The job is to join a multirotor's arm to the motor housing at its end, and to keep the rotor axis upright. With the arm's axis as datum, the arm brings a 60 mm socket that runs on into the hollow housing, with an 84 mm flange flush with the housing's end, four M5 threads at 45° on a 72 mm circle and a dowel hole 36 mm below. The housing's end is 126 × 128 mm with chamfered corners, M4 threads at 111 × 78 mm, and dowel seats at (35, 60) and (-35, -60) mm. All dowels are 3 × 12 mm.

A 5 mm parking pin is stowed here in flight, in a grommet for a 9 mm hole. The motors lift 1.1 kN, 70 mm beyond the housing's end face. It is used outdoors, 200 a year.

Both neighbours end in flat faces, so a flat plate joins them: laser-cut from 6061-T6 to the housing's outline, with the screw holes drilled and the dowel holes reamed in a jig.

The lift bends the joint with 1.1 kN × 70 mm = 77 N m, or 490 N at each corner screw. From there to the nearest flange screw is 33 mm. A strip 40 mm wide and 6.35 mm thick then sees about 60 MPa. The thickness also gives the pressed dowels more than two diameters of grip.

Screws clamp, dowels align. The three dowel holes are 2.97 mm for a press fit. The two for the housing stand 139 mm apart, so a few hundredths of play there hardly tilt the rotor. The socket has only one, 36 mm from its axis, and the screw holes let it turn about 0.2° either way on that, so its screws are tightened in a jig that holds the rotor axis upright.

The middle is open at 60.3 mm for the socket. The stowage hole sits 49 mm above the axis, where its edge clears the flange by 2.5 mm.

The part in build123d (millimetres):

```python
"""Pod plate."""

import math
from collections import namedtuple
from build123d import *

Z = Vector(0, 0, 1)
HEAVY = 6.35
CLEAR = {3: 3.4, 4: 4.5, 5: 5.5, 6: 6.6, 8: 9}
SOCKET_D = 60
PIN_GRIP = 0.03
POD_WIDTH = 126
POD_HEIGHT = 128
POD_CHAMFER = (18, 20)
POD_END_SCREWS = (111, 78)
FLANGE_PCD = 72
DOWEL_D = 3
DECK_DOWELS = [(35, 60), (-35, -60)]
STOW_Z = 49
STOW_HOLE = 9
Turn = namedtuple("Turn", "entry middle exit before after angle radius")


def turns(corners, radii):
    """The arc that rounds each inner corner of a polyline."""
    corners, found = [Vector(c) for c in corners], []
    for a, b, c, radius in zip(corners, corners[1:], corners[2:], radii):
        before, after = (b - a).normalized(), (c - b).normalized()
        half = math.radians(before.get_angle(after)) / 2
        reach, inward = radius * math.tan(half), (after - before).normalized()
        found.append(Turn(b - before * reach, b + inward * radius * (1 / math.cos(half) - 1), b + after * reach, before, after, math.degrees(2 * half), radius))
    return found


def cut_hole(at, way, d, depth):
    add(Solid.make_cylinder(d / 2, depth, Plane(Vector(at), z_dir=Vector(way))), mode=Mode.SUBTRACT)


def outline(points, plane=Plane.XY):
    """A closed outline (u, v), rounded at each corner that carries a radius."""
    corners = [Vector(p[0], p[1]) for p in points]
    pieces = []
    for k, p in enumerate(points):
        turn = turns([corners[k - 1], corners[k], corners[(k + 1) % len(corners)]], [p[2]])[0] if len(p) > 2 and p[2] else None
        pieces.append((turn.entry, turn.exit, turn.middle) if turn else (corners[k], corners[k], None))
    edges = []
    for (entry, leave, middle), following in zip(pieces, pieces[1:] + pieces[:1]):
        edges += [Edge.make_three_point_arc(entry, middle, leave)] if middle is not None else []
        edges += [Edge.make_line(leave, following[0])] if (following[0] - leave).length > 1e-6 else []
    face = Face(Wire(edges))
    return plane * (face if face.normal_at().Z > 0 else -face)


def ring(pcd, count, start=0):
    return [(pcd / 2 * math.cos(a), pcd / 2 * math.sin(a)) for a in (math.radians(start + 360 * k / count) for k in range(count))]


def grid(length, width):
    return [(u * length / 2, v * width / 2) for u, v in ((1, 1), (-1, 1), (-1, -1), (1, -1))]


def punch(centres, d):
    with Locations(*[(p[0], p[1]) for p in map(tuple, centres)]):
        Circle(d / 2, mode=Mode.SUBTRACT)


def fold(blank, t, bends=()):
    """Adds the blank to the part, folded at each bend; a flange's own bends are listed before its root."""
    rest, flanges = blank.faces()[0], []
    for bend in bends:
        near, far = (Plane(bend.at + bend.out * s * bend.allowance / 2, z_dir=bend.out) for s in (-1, 1))
        solids = [Solid.extrude(face, Z * t) for face in rest.split(far, Keep.TOP).faces()]
        solids += [s for root, group in flanges if (root - bend.at).dot(bend.out) > 0 for s in group]
        flanges = [(root, group) for root, group in flanges if (root - bend.at).dot(bend.out) <= 0]
        rest = rest.split(near, Keep.BOTTOM).faces()[0]
        seams = [e for e in rest.edges() if all(abs((e @ u - near.origin).dot(bend.out)) < 1e-5 for u in (0, 0.5, 1))]
        knuckles = [Solid.revolve(Face.extrude(e, Z * t), abs(bend.angle), bend.hinge) for e in seams]
        flanges.append((bend.at, knuckles + [bend.flap * s for s in solids]))
    extrude(rest, t, dir=Z)
    for _, group in flanges:
        add(group)


def quartered(quarter):
    """A whole outline from its corners in the first quadrant."""
    upper = quarter + [(-p[0], *p[1:]) for p in quarter[::-1]]
    return upper + [(p[0], -p[1], *p[2:]) for p in upper[::-1]]


POD_OUTLINE = quartered([(POD_WIDTH / 2, POD_HEIGHT / 2 - POD_CHAMFER[1], 3), (POD_WIDTH / 2 - POD_CHAMFER[0], POD_HEIGHT / 2, 3)])
FLANGE_SCREWS = ring(FLANGE_PCD, 4, 45)
PLATE_DOWELS = DECK_DOWELS + [(0, -FLANGE_PCD / 2)]


def flat_pod_plate():
    with BuildSketch() as blank:
        add(outline(POD_OUTLINE))
        punch([(0, 0)], SOCKET_D + 0.3)
        punch([(0, STOW_Z)], STOW_HOLE)
    return blank.sketch


with BuildPart() as part:
    fold(flat_pod_plate(), HEAVY)
    for centres, d in ((FLANGE_SCREWS, CLEAR[5]), (grid(*POD_END_SCREWS), CLEAR[4]), (PLATE_DOWELS, DOWEL_D - PIN_GRIP)):
        for x, y in centres:
            cut_hole((x, y, 0), Z, d, HEAVY)

result = part.part
```
